This is the load-bearing layer of a control case's top: it carries the switches, and the relays' lamps must be visible through it while the wiring stays unobtrusive. The case measures 118 x 204 mm outside with 3 mm walls, and the panel rests on it.

From the case's middle (x, y in mm), M3 spacers stand at (-50, -94), (0, -94), (50, -94), (-50, -61), (-9, -61), (50, -56), (50, -19), (-50, 94), (-9, 94) and (50, 94). Eight toggle switches with M6 necks 9.5 mm long sit in a row at y = -77.5, 14.5 mm apart and centred. Two 3 mm lamps go at (37, 7) and (37, 51). A 3 mm face layer will be glued on top.

A metal cheek stands 61.5 mm to the right of the middle. An elbow may press with 50 N. Two a year.

Smoked acrylic answers both wishes: a lit lamp shines through, and the dark board behind it recedes. At 3 mm the laser cuts the outline and all twenty holes in one pass.

The panel is 120 x 206 mm, so it stands 1 mm over the case along each side and stays 1.5 mm clear of the cheek. Its corners are cut off by 3 mm.

With the face layer the stack is 6 mm, which leaves 3.5 mm of each toggle's neck for its nut. The toggle holes are 6.4 mm and the lamp holes 3.3 mm. Ten 3.4 mm holes take the M3 screws, which clamp the acrylic straight onto the spacers.

For the elbow I take a strip 50 mm wide between the side walls, 112 mm apart: 50 x 112 / 4 / 75 mm³ = 19 MPa, under a third of what acrylic takes, without counting the face layer.

The part in FreeCAD (millimetres):

```python
"""Window panel."""

import FreeCAD as App
import Part
from FreeCAD import Vector

CLEAR_M3 = 3.4
PLY = 3
PANEL_WIDTH = 120
PANEL_LENGTH = 206
PANEL_CORNER = 3
PANEL_SCREWS = [(-50, -94), (0, -94), (50, -94), (-50, -61), (-9, -61), (50, -56), (50, -19), (-50, 94), (-9, 94), (50, 94)]
TOGGLE_PITCH = 14.5
TOGGLE_Y = -77.5
TOGGLE_HOLE = 6.4
TOGGLE_XS = [(k - 3.5) * TOGGLE_PITCH for k in range(8)]
LAMP_SPOTS, LAMP_HOLE = [(37, 7), (37, 51)], 3.3


def panel_blank(screw_hole):
    x, y, c = PANEL_WIDTH / 2, PANEL_LENGTH / 2, PANEL_CORNER
    corners = [(c - x, -y), (x - c, -y), (x, c - y), (x, y - c), (x - c, y), (c - x, y), (-x, y - c), (-x, c - y)]
    outline = Part.makePolygon([Vector(px, py, 0) for px, py in corners + corners[:1]])
    blank = Part.Face(outline).extrude(Vector(0, 0, PLY))
    holes = []
    for spots, d in ((PANEL_SCREWS, screw_hole), ([(x, TOGGLE_Y) for x in TOGGLE_XS], TOGGLE_HOLE), (LAMP_SPOTS, LAMP_HOLE)):
        for px, py in spots:
            holes.append(Part.makeCylinder(d / 2, PLY + 2, Vector(px, py, -1)))
    return blank.cut(holes)


panel = panel_blank(CLEAR_M3)

result = panel
Part.show(result)
```
